- Drives the output wheel of a joint servo, and so carries the highest tooth load in the gearbox.
- Runs on a fixed, hardened 2 mm h6 pin between thrust faces at z = 0 (datum) and z = 9.6.
- Output wheel: brass, 33 teeth, module 0.5, 25° pressure angle, profile shift −0.3, from z = 0.2 to 6.6, axis 10.75 mm away. Ratio 3.3.
- A steel wheel 2.5 mm wide, at z = 7.0 to 9.5, drives this part and must be fixed to it against turning.
- Stall torque 0.82 N m, often; 171 rpm unloaded.
- Grease for life, dry indoor air.
- 30,000 a year.

At a pitch radius of 2.5 mm, 0.82 N m makes a tooth force of 328 N before friction. Over the 6.4 mm mesh, with a form factor of about 0.5, that is 328 / (6.4 × 0.5 × 0.5) = 205 MPa at the root. Hard-drawn phosphor bronze yields at 450 MPa and also runs well on a hardened pin, so the gear needs no separate bearing. The fillet peak is estimated near that yield, so the roots may set slightly at the first stall.

Ten teeth with a shift of +0.3 give 6.2 mm across the tips. The bore is 2.02 mm, which leaves a rim of 1 mm and little tilt on the pin.

The bar is hobbed over the full 9.4 mm, which leaves 0.2 mm of end play in all. The last 2.5 mm of the teeth is turned down to 5.4 mm. The steel wheel is pressed on there and drives through the stub teeth.

The part in build123d (millimetres):

```python
"""Third pinion. Here z = 0 is the gear's lower end, which lies 0.1 above the brief's datum when the end play is shared equally."""

from math import acos, cos, degrees, pi, radians, sin, tan
from typing import NamedTuple
from build123d import *

class Teeth(NamedTuple):
    count: int
    module: float
    shift: float
    addendum: float = 1
    pressure: float = 20
    backlash: float = 0.015  # how much thinner each tooth is cut

    @property
    def pitch_r(self):
        return self.count * self.module / 2

    @property
    def tip_r(self):
        return self.pitch_r + (self.addendum + self.shift) * self.module

    @property
    def root_r(self):
        return self.pitch_r + (self.shift - 1.25) * self.module


SHIFT, SHORT_TIP, ROOT_BLEND = 0.5, 0.9, 0.4
PINION_1 = Teeth(9, 0.3, SHIFT, SHORT_TIP)
STOUT, CLOSE, THIRD_SHIFT, LAST_SHIFT = 25, 0.01, 0.4, 0.3
PINION_2 = Teeth(10, 0.3, THIRD_SHIFT, SHORT_TIP, STOUT, CLOSE)
PINION_3 = Teeth(10, 0.5, LAST_SHIFT, SHORT_TIP, STOUT, CLOSE)
WHEEL_1_Z, PINION_1_Z = (6.9, 7.9), (6.9, 13)
WHEEL_2_Z, PINION_2_Z = (11.3, 12.8), (8.4, 12.8)
WHEEL_3_Z, PINION_3_Z = (8.4, 10.9), (1.5, 10.9)
WHEEL_Z = (WHEEL_1_Z, WHEEL_2_Z, WHEEL_3_Z)
PINIONS, PINION_Z = (PINION_1, PINION_2, PINION_3), (PINION_1_Z, PINION_2_Z, PINION_3_Z)
STUB_D = (2.9, 3.2, 5.4)
LEAD_IN = 0.15
PIN_D = (1.2, 1.5, 2)
PIN_PLAY = (0.03, 0.03, 0.02)


def polar(start, radius, angle):
    return start[0] + radius * cos(radians(angle)), start[1] + radius * sin(radians(angle))


UP = (Align.CENTER, Align.CENTER, Align.MIN)


def level(z):
    return Plane.XY.offset(z)


def rounds(places, z0, z1, d0, d1=None, mode=Mode.ADD):
    """A round boss or hole at each place, from level z0 to z1; with d1 it tapers."""
    with Locations(*[(*place, min(z0, z1)) for place in places]):
        if d1 is None:
            Cylinder(d0 / 2, abs(z1 - z0), align=UP, mode=mode)
        else:
            low, high = (d0, d1) if z0 < z1 else (d1, d0)
            Cone(low / 2, high / 2, abs(z1 - z0), align=UP, mode=mode)


def hole(places, mouth, bottom, d, lead=None):
    """A straight hole; lead is the diameter of the chamfer at its mouth."""
    rounds(places, mouth, bottom, d, mode=Mode.SUBTRACT)
    if lead:
        rounds(places, mouth, mouth + (lead - d) / 2 * (1 if bottom > mouth else -1), lead, d, Mode.SUBTRACT)


def half_tooth(teeth, radius):
    """Half the angle that an involute tooth spans at that radius; under the base circle its flank is radial."""
    pressure = radians(teeth.pressure)
    roll = acos(min(teeth.pitch_r * cos(pressure) / radius, 1))
    thickness = teeth.module * (pi / 2 + 2 * teeth.shift * tan(pressure)) - teeth.backlash
    return degrees(thickness / (2 * teeth.pitch_r) + tan(pressure) - pressure - tan(roll) + roll)


def toothed(teeth, z, tip_r=None, root_r=None):
    """The outline of a spur gear at level z, with a tooth on +X. The flanks curve into the roots, as the hob leaves them."""
    tip, root, pitch = tip_r or teeth.tip_r, root_r or teeth.root_r, 360 / teeth.count
    start = max(root + ROOT_BLEND * teeth.module, teeth.pitch_r * cos(radians(teeth.pressure)))
    flank = (start, 0.6 * start + 0.4 * tip, tip)

    def at(radius, side):
        return polar((0, 0), radius, side * half_tooth(teeth, radius))

    heel = half_tooth(teeth, start) + degrees(0.7 * ROOT_BLEND * teeth.module / root)
    with BuildLine() as tooth:
        for side in (-1, 1):
            TangentArc(at(start, side), polar((0, 0), root, side * heel), tangent=-Vector(at(start, side)))
            ThreePointArc(*[at(radius, side) for radius in flank])
        ThreePointArc(at(tip, -1), at(tip, 0), at(tip, 1))
        ThreePointArc(*[polar((0, 0), root, angle) for angle in (heel, pitch / 2, pitch - heel)])
    with BuildSketch(level(z)) as sketch:
        make_face([edge.rotate(Axis.Z, k * pitch) for k in range(teeth.count) for edge in tooth.edges()])
    return sketch.sketch


def length(span):
    return span[1] - span[0]


def stub_length(stage):
    """How much of a pinion is turned down for its wheel, which is pressed on flush."""
    return length(WHEEL_Z[stage])


def pinion(teeth, long, bore, stub_d=None, stub=0):
    """A pinion hobbed from end to end; at its top the teeth are turned down to a stub that takes the wheel."""
    with BuildPart() as gear:
        extrude(toothed(teeth, 0), long)
        if stub:
            with BuildSketch(level(long)):
                Circle(teeth.tip_r + 1)
                Circle(stub_d / 2, mode=Mode.SUBTRACT)
            extrude(amount=-stub, mode=Mode.SUBTRACT)
        hole([(0, 0)], long, 0, bore, bore + 2 * LEAD_IN)
    return gear.part


stage = 2

result = pinion(PINIONS[stage], length(PINION_Z[stage]), PIN_D[stage] + PIN_PLAY[stage], STUB_D[stage], stub_length(stage))
```
